Where a welding robot's harness leaves the turret for the swinging lower arm, a hood must shield it and hold the end of its protective sleeve. Measured from the vertical axis on the turret's deck, M5 threads lie 62 mm to the right at 18, 75 and 132 mm behind; the harness arrives from the inner side, past a guard plate 68 mm to the right, whose foot ends 148 mm behind and which ahead of it stays at least 14 mm above the deck; the sleeve's M32 × 1.5 fitting sits 43 mm ahead, 128 mm to the right and 71 mm up, leaning 27° forward; a clamp for the 14 mm welding cable needs two M5 threads on the outer side, 35 mm apart on a line that falls forward at 35°, centred 12 mm ahead, 160 mm to the right and 40 mm up; and the arm passes 140 mm above the deck. Both cables tug at it with every swing, spatter falls on it, and 400 are made a year.

Sloping faces, a threaded port and clamp bosses in one shell would take several welded pieces in sheet. At 400 a year a sand casting in A356 does it with one pattern and one core.

The inner side is left open. The harness enters there, and the core comes out the same way. Walls are 4.5 mm, which gives the M32 fitting three turns of thread, and the floor is 6 mm. The front of the roof slopes at 27°, so the fitting stands square on it.

An ear along the open side carries the three screws, where a key reaches them from above. Behind the cable clamp the wall is thickened by two bosses to 10 mm, enough for M5 threads. The roof lies 96 mm above the deck, so the arm passes with 44 mm to spare. It has no breather hole: even one of 8 mm would look straight up and let spatter fall into the hood, and the open side already airs it.

The model, in build123d:

```python
"""Turret hood. The origin is on the vertical axis, 222 mm below the deck; x points ahead, y to the left and z up."""

import math
from functools import cache
from typing import NamedTuple
from build123d import *

def up(z, x=0, y=0):
    """A face that looks up. Its (u, v) is (x, y)."""
    return Plane((x, y, z), (1, 0, 0), (0, 0, 1))


def right(y, x=0, z=0):
    """A face that looks to the robot's right. Its (u, v) is (x, z)."""
    return Plane((x, y, z), (1, 0, 0), (0, -1, 0))


def left(y, x=0, z=0):
    """A face that looks to the robot's left. Its (u, v) is (x, -z)."""
    return Plane((x, y, z), (1, 0, 0), (0, 1, 0))


def on(face, u=0, v=0, w=0, turn=0):
    """The face, shifted in itself, lifted by w and turned about its normal."""
    return Plane(face.location * Pos(u, v, w) * Rot(0, 0, turn))


def behind(face, w=0):
    """The face that lies w behind this one and looks the other way."""
    return Plane(face.location * Pos(0, 0, -w) * Rot(180, 0, 0))


PITCH = {3: 0.5, 4: 0.7, 5: 0.8, 6: 1, 8: 1.25, 10: 1.5, 12: 1.75}  # ISO 261, coarse
CLEARANCE = {3: 3.4, 4: 4.5, 5: 5.5, 6: 6.6, 8: 9, 10: 11}  # ISO 273, medium
COUNTERBORE = {3: 6.5, 4: 8, 5: 9.5, 6: 11, 8: 14, 10: 17}


class Bolts(NamedTuple):
    """A pattern of socket screws. The face is that of the tapped piece, and looks toward the heads."""
    face: Plane
    spots: tuple
    d: int
    length: int
    grip: float

    @property
    def thread(self):
        return math.ceil(self.length - self.grip + 1.5 * PITCH[self.d])

    @property
    def drilled(self):
        return self.thread + 2 * PITCH[self.d]

    def seats(self, link=Location()):
        return [link * self.face.location * Pos(u, v, self.grip) for u, v in self.spots]


DRAFT = 1.5
DECK = 222
HOOD = [(-166, DECK - 4), (92, DECK - 4), (92, 270, 8), (-4, 318, 8), (-103, 318, 8), (-176, 241, 8)]
HOOD_IN, HOOD_OUT = -72, -160
HOOD_WALL, HOOD_FLOOR, HOOD_EAR = 4.5, 6, (-145, -5, -54)  # the ear's ends in x, and its edge in y
HOOD_BOLTS = Bolts(up(DECK), ((-132, -62), (-75, -62), (-18, -62)), 5, 12, 4)
HOOD_SLOPE = math.degrees(math.atan2(HOOD[3][1] - HOOD[2][1], HOOD[2][0] - HOOD[3][0]))
HOOD_PORT = Plane(Pos((HOOD[2][0] + HOOD[3][0]) / 2, HOOD_IN, (HOOD[2][1] + HOOD[3][1]) / 2) * Rot(0, HOOD_SLOPE, 0) * Rot(DRAFT, 0, 0) * Pos(0, -56, 0))
CLAMP_H = 22
CLAMP_SPOTS = ((-17.5, 0), (17.5, 0))
HOOD_BOSS = 10
HOOD_CLAMP = Bolts(on(right(HOOD_OUT, 12, 262), turn=-35), CLAMP_SPOTS, 5, 30, CLAMP_H)
CONDUIT_GLAND = 32
SCREW_BOSS = 12


def corner_edges(corners, closed=True):
    """Lines through the corners, and a tangent arc at each corner that has a radius."""
    points, ends, edges = [Vector(c[0], c[1]) for c in corners], [], []
    for k, (c, p) in enumerate(zip(corners, points)):
        if len(c) < 3:
            ends.append((p, None, p))
            continue
        a, b = (points[k - 1] - p).normalized(), (points[(k + 1) % len(points)] - p).normalized()
        half = math.radians(a.get_angle(b)) / 2
        ends.append((p + a * (c[2] / math.tan(half)), p + (a + b).normalized() * (c[2] / math.sin(half) - c[2]), p + b * (c[2] / math.tan(half))))
    for k, (first, middle, last) in enumerate(ends):
        if middle is not None:
            edges.append(Edge.make_three_point_arc(first, middle, last))
        if closed or k + 1 < len(ends):
            edges.append(Edge.make_line(last, ends[(k + 1) % len(ends)][0]))
    return edges


def filled(edges):
    face = Face(Wire(edges))
    return face if face.normal_at().Z > 0 else Face(Wire([edge.reversed() for edge in reversed(edges)]))


def outline(corners):
    return filled(corner_edges(corners))


def inset(corners, wall, least=3):
    """The corners of the outline that lies a wall's thickness inside."""
    points = [Vector(c[0], c[1]) for c in corners]
    hand = math.copysign(1, sum(points[k - 1].cross(p).Z for k, p in enumerate(points)))
    out = []
    for k, (c, p) in enumerate(zip(corners, points)):
        a, b = (p - points[k - 1]).normalized(), (points[(k + 1) % len(points)] - p).normalized()
        q = p + Vector(0, 0, hand).cross(a + b) * (wall / (1 + a.dot(b)))
        out.append((q.X, q.Y, *[max(r - wall * math.copysign(1, hand * a.cross(b).Z), least) for r in c[2:]]))
    return out


def disc(d, u=0, v=0):
    return Face(Wire.make_circle(d / 2, up(0, u, v)))


def panel(u0, u1, v0, v1, radius):
    return outline([(u0, v0, radius), (u1, v0, radius), (u1, v1, radius), (u0, v1, radius)])


def drafted(sketch, face, height, edge=0, draft=DRAFT):
    """The sketch, raised from a face with the foundry's draft; edge rounds its far end."""
    with BuildPart(mode=Mode.PRIVATE) as block:
        extrude(sketch, height, dir=(0, 0, 1), taper=draft)
        if edge:
            fillet(block.faces().sort_by(Axis.Z)[-1].edges(), edge)
    return block.part.solid().moved(face.location)


def holes(face, spots, *steps):
    """Feature: holes of one (diameter, height) profile, from the bottom up, in the part that is being built."""
    tool = Solid.revolve(Plane.XZ * outline([(0, steps[0][1]), *[(d / 2, w) for d, w in steps], (0, steps[-1][1])]), 360, Axis.Z)
    add([tool.moved(face.location * Pos(u, v)) for u, v in spots], mode=Mode.SUBTRACT, clean=False)


def tap_drill(d):
    return round(d - PITCH[d], 1)


def bore(face, d, depth, spots=((0, 0),), above=0, lead_in=0):
    """Feature: round holes into a face of the part that is being built."""
    holes(face, spots, (d, -depth), *([(d, -lead_in), (d + 2 * lead_in, 0)] if lead_in else [(d, above)]))


def tap(bolts, through=0, face=None):
    """Feature: the tapped holes of a screw pattern, blind or through a wall."""
    under = [] if through else [(tap_drill(bolts.d), -bolts.drilled), (tap_drill(bolts.d), -bolts.thread)]
    holes(face or bolts.face, bolts.spots, *under, (bolts.d, -(through or bolts.thread)), (bolts.d, 0))


def clear(bolts, sunk=0, face=None):
    """Feature: the clearance holes of a screw pattern, with counterbores or spot faces that are sunk deep."""
    head = [(COUNTERBORE[bolts.d], bolts.grip + w) for w in (0, sunk) if sunk]
    holes(face or bolts.face, bolts.spots, (CLEARANCE[bolts.d], 0), (CLEARANCE[bolts.d], bolts.grip), *head)


@cache
def hood_body():
    return drafted(outline(HOOD), right(HOOD_IN), HOOD_IN - HOOD_OUT)


@cache
def hood_casting():
    room = [(c[0], max(c[1], DECK + HOOD_FLOOR), 5) for c in inset(HOOD, HOOD_WALL)]
    with BuildPart() as casting:
        add(hood_body())
        add(drafted(outline(room), right(HOOD_IN), HOOD_IN - HOOD_OUT - HOOD_WALL, 2), mode=Mode.SUBTRACT)
        add([drafted(disc(SCREW_BOSS, u, -v), behind(HOOD_CLAMP.face, 1), HOOD_BOSS - 1) for u, v in CLAMP_SPOTS])
        add(drafted(panel(*HOOD_EAR[:2], -DECK - HOOD_FLOOR, -HOOD[0][1], 2), left(HOOD_IN), HOOD_EAR[2] - HOOD_IN))
    return casting.part


casting = hood_casting()
with BuildPart() as hood:
    add(casting)
    split(bisect_by=up(DECK), keep=Keep.TOP)
    clear(HOOD_BOLTS, 3)
    tap(HOOD_CLAMP, HOOD_BOSS)
    bore(HOOD_PORT, CONDUIT_GLAND, HOOD_WALL + 1, above=1)

result = hood.part
```
